At an exoskeleton's hip, this arm joins the gearbox output to the upright pivot below it. Datum: hip axis on the output flange; measure inward toward the wearer, and down.

The flange has a 20 mm spigot, four 8 mm pins at radius 19.2, and eight M5 threads between them at ±33, ±63, ±117 and ±147°. A bearing ring of 50 mm bore needs support from 0 to 8 mm inward, and a 55 mm lip seal runs from 8 to 13.

The 20 mm upright pin's axis lies 39.5 mm inward; its bush begins 82.5 mm down. A 6 mm stop pin must point down, 19.5 mm outward of that axis. The arm swings 105°, and half a degree past one end and 1.5° past the other meets pads whose faces lie 17 mm off lines at ±60.5° from the middle between the two contacts. A cover needs an M4 thread on the axis.

Loads: 600 N hanging from the pin, 120 N m of drive torque, 120 N m of roll. 200 a year, outdoors.

Torque, roll and the hanging load all turn a corner here, so I mill the yoke in one piece from 7075, from three sides.

A round boss carries the 50 mm journal for the bearing and the 55 mm seal surface. The M5 heads are sunk deep into it. From the boss a 17 mm thick arm runs down to a foot 34 mm high and 28 wide, bored 24 mm deep for the pin. A screw that runs up through the pin into the foot holds it against the hanging load.

The pads stand at 60.5° and contact comes at 53.5°, so the arm's flanks flare by the 7° between and meet them flat.

An 18 mm hole lightens the arm. Roll bends it there across its thin side: 120 N m over (43.6 − 18) × 17²/6 = 1,233 mm³ is 97 MPa, which 7075 bears well. The surface is anodised against rain.

The model, in OpenSCAD:

```openscad
// Hip yoke. x runs down from the hip axis to the foot that holds the upright pin; z runs outward, and the output flange's face lies at z = -26.

$fn = 96;
EPS = 0.01;

function polar(r, angle) = [r * cos(angle), r * sin(angle)];
function around(r, angles) = [for (a = angles) polar(r, a)];

LINK_Y = 243.5;  // inner face of thigh link and knee housing; in a leg's pieces z counts outward from it
PIVOT_Y = 178;  // where the hip's abduction and rotation axes cross
PIVOT_DROP = 100;
FLEXION = [-15, 90];
MODULE = 0.8;
SUN_TEETH = 18;
PLANET_TEETH = 30;
ORBIT = MODULE * (SUN_TEETH + PLANET_TEETH) / 2;
PLANET_ANGLES = [0, 90, 180, 270];
PIN_D = 8;
PIN_Z = -28.7;
PLANET_PINS = around(ORBIT, PLANET_ANGLES);
PRESS = 0.02;  // by which the holes of dowels, bushes and roller bearings are under size
PIN_SOCKET = PIN_D + 0.03;
FLANGE_SCREWS = around(ORBIT, [for (side = [-1, 1], a = [33, 63, 117, 147]) side * a]);
FLANGE_HEAD = 9;
FLANGE_D = 55;
SPIGOT_D = 20;
ROLLER_BORE = 50;
ROLLER_WIDTH = 8;
ROLLER_Z = -26;
PAIRED = ROLLER_WIDTH;  // a hip has a matched pair of these bearings; its seal, stops and arm lie so much further in
ARM_Z = -33.5;
LUG_ANGLE = 60.5;
LUG_FACE = 18.5;
BUMPER = 1.5;
HIP_PIN_D = 20;
BUSH_FLANGE = 1.5;
HIP_BLOCK = 32;
PILOT = 24;
YOKE_END = PIVOT_DROP - HIP_BLOCK / 2 - BUSH_FLANGE;
YOKE_FOOT = 34;
YOKE_HALF = 14;
YOKE_BACK = -58.5;
ROTATION_STOP_R = 19.5;
M4_PITCH = 0.7;  // ISO 261
M4_TAP_DRILL = 3.3;
M5_CLEARANCE = 5.5;  // ISO 273

function unit(v) = v / norm(v);

// The arc that rounds corner p between its neighbours.
function fillet(before, p, after, r) =
    let (
        a = unit(before - p),
        b = unit(after - p),
        half = acos(a * b) / 2,
        centre = p + unit(a + b) * r / sin(half),
        first = p + a * r / tan(half) - centre,
        start = atan2(first.y, first.x),
        sweep = (180 - 2 * half) * sign(cross(b, a)),
        steps = max(2, ceil($fn * abs(sweep) / 360))
    )
    [for (i = [0 : steps]) centre + polar(r, start + sweep * i / steps)];

// A polygon of [x, y] or [x, y, corner radius].
module outline(corners) {
    n = len(corners);
    points = [for (c = corners) [c.x, c.y]];
    polygon([
        for (k = [0 : n - 1])
            each len(corners[k]) < 3
                ? [points[k]]
                : fillet(points[(k + n - 1) % n], points[k], points[(k + 1) % n], corners[k][2])
    ]);
}

module layer(z0, z1) {
    translate([0, 0, z0]) linear_extrude(z1 - z0) children();
}

// Bores from an open mouth to a floor.
module holes(points, d, mouth, bottom) {
    start = mouth - sign(bottom - mouth) * EPS;
    for (p = points)
        translate([p.x, p.y, min(start, bottom)])
            cylinder(d = d, h = abs(bottom - start));
}

// Downward bores with a lead-in.
module seats(points, d, mouth, bottom, lead = 0.4) {
    holes(points, d, mouth, bottom);
    for (p = points)
        translate([p.x, p.y, mouth - lead])
            cylinder(r1 = d / 2, r2 = d / 2 + lead + EPS, h = lead + EPS);
}

// Blind threads, drilled three pitches deeper.
module tapped_m4(points, mouth, bottom) {
    holes(points, 4, mouth, bottom);
    holes(points, M4_TAP_DRILL, bottom, bottom + 3 * M4_PITCH * sign(bottom - mouth));
}

// The boss that clamps the output bearing's inner ring and runs in its seal; more: the journal for a second bearing.
module drive_flange(more, bevel = 0.4) {
    r = FLANGE_D / 2;
    journal = (ROLLER_BORE - 0.01) / 2;
    shoulder = ROLLER_Z - more;
    rotate_extrude()
        polygon([
            [0, ARM_Z - more],
            [r, ARM_Z - more],
            [r, shoulder - bevel],
            [r - bevel, shoulder],
            [journal, shoulder],
            [journal, ROLLER_Z - bevel],
            [journal - bevel, ROLLER_Z],
            [0, ROLLER_Z]
        ]);
}

module drive_flange_holes(back, more) {
    seats([[0, 0]], SPIGOT_D, ROLLER_Z, ROLLER_Z - 3 - more);
    seats(PLANET_PINS, PIN_SOCKET, ROLLER_Z, PIN_Z - 0.8 - more);
    holes(FLANGE_SCREWS, M5_CLEARANCE, ROLLER_Z, back);
    holes(FLANGE_SCREWS, FLANGE_HEAD, back, ARM_Z);
}

// The flanks flare to meet the stop pads flat.
flare = LUG_ANGLE - (FLEXION[1] - FLEXION[0]) / 2 - 1;
function yoke_flank(x) = (LUG_FACE - BUMPER) / cos(flare) + x * tan(flare);

function symmetric(side) = concat(
    [for (k = [len(side) - 1 : -1 : 0]) side[k]],
    [for (c = side) len(c) < 3 ? [c.x, -c.y] : [c.x, -c.y, c[2]]]
);

end = YOKE_END;
pivot = PIVOT_Y - LINK_Y;
half = YOKE_HALF;
face = ARM_Z - PAIRED;

difference() {
    union() {
        layer(YOKE_BACK, face)
            outline(symmetric([
                [-6, 5, 4],
                [14, yoke_flank(14), 8],
                [42, yoke_flank(42), 15],
                [62, half, 15],
                [end, half]
            ]));
        // backs the stop pin
        translate([end - 20, -7, face - 1]) cube([20, 14, 4]);
        // the foot, rooted in the arm
        rotate([90, 0, 90])
            layer(end - YOKE_FOOT, end)
                outline([
                    [-half, YOKE_BACK + 1],
                    [-half, pivot - half, half - 1],
                    [half, pivot - half, half - 1],
                    [half, YOKE_BACK + 1]
                ]);
        drive_flange(PAIRED);
    }
    holes([[38, 0]], 18, face, YOKE_BACK - EPS);
    drive_flange_holes(YOKE_BACK, PAIRED);
    rotate([90, 0, 90]) {
        seats([[0, pivot]], HIP_PIN_D, end, end - PILOT);
        holes([[0, pivot]], 6, end, end - YOKE_FOOT - EPS);
        holes([[0, pivot + ROTATION_STOP_R]], 6 - PRESS, end, end - 15);
    }
    tapped_m4([[0, 0]], YOKE_BACK, YOKE_BACK + 8);
}
```
